A sprung rod on a mower's hood passes through a 24 mm swivel pin, which turns in a hole in a 5 mm upright plate. The pin is put in from outside that plate. Something must then cover the hole, keep the pin from sliding out and keep grass from packing round it.

- Datum: the pin's axis. The hole is 24.3 mm.
- The pin's end stands 0.5 mm below the plate's outer face and must stay free to turn.
- The plate has two M5 threads, opposite each other, 22 mm from the axis.
- Sideways load: the weight of pin, rod and spring, about 0.4 kg, with jolts.
- Removable with a hand key, outdoors.
- Needed: 300 a year.

A flat cover is enough, since the pin already stops 0.5 mm short of the plate's face. The disc bridges the hole without pressing on the pin and needs no recess.

The load is 4 N at rest and about 40 N in a jolt of 10 g. Even that bends a 3 mm disc between its screws with only 5 MPa, so strength doesn't set the thickness. I take 3 mm S235, which stays flat under two screws. The laser cuts outline and holes together, and zinc plating keeps rust out of the joint.

The screws set the diameter. Their 5.5 mm holes lie 22 mm from the centre, so their outer edges reach 24.75 mm. A 62 mm disc leaves 6 mm of metal beyond them and supports the screws' heads completely. It also overlaps the pin's hole by 19 mm all round. Being round and symmetrical, it can go on either way.

CAD program (build123d, mm):

```python
"""Tower disc."""

import math
from build123d import *

def step(point, distance, angle):
    """The point that lies so far from another, in that direction."""
    return point[0] + distance * math.cos(math.radians(angle)), point[1] + distance * math.sin(math.radians(angle))


def ring(centre, radius, count, first=0):
    return [step(centre, radius, first + 360 * k / count) for k in range(count)]


ORIGIN = (0, 0)
CLEAR = {3: 3.4, 4: 4.5, 5: 5.5, 6: 6.6, 8: 9, 10: 11, 12: 13.5}  # ISO 273 clearance holes
TRUNNION = (-295, 489)
TOWER_SCREWS = ring(TRUNNION, 22, 2, 115)
X = Vector(1, 0, 0)
Y = Vector(0, 1, 0)


def elevation(datum=ORIGIN, y=0):
    """The plane of the side elevation, for a piece whose own origin is at that datum. It extrudes toward -y."""
    return Plane(origin=(-datum[0], y, -datum[1]), x_dir=X, z_dir=-Y)


def discs(d, *centres, mode=Mode.ADD):
    with Locations(*[c[:2] for c in centres]):
        Circle(d / 2, mode=mode)


def holes(d, *centres):
    discs(d, *centres, mode=Mode.SUBTRACT)


with BuildPart() as disc:
    with BuildSketch(elevation(TRUNNION)):
        discs(62, TRUNNION)
        holes(CLEAR[5], *TOWER_SCREWS)
    extrude(amount=1.5, both=True)

result = disc.part
```
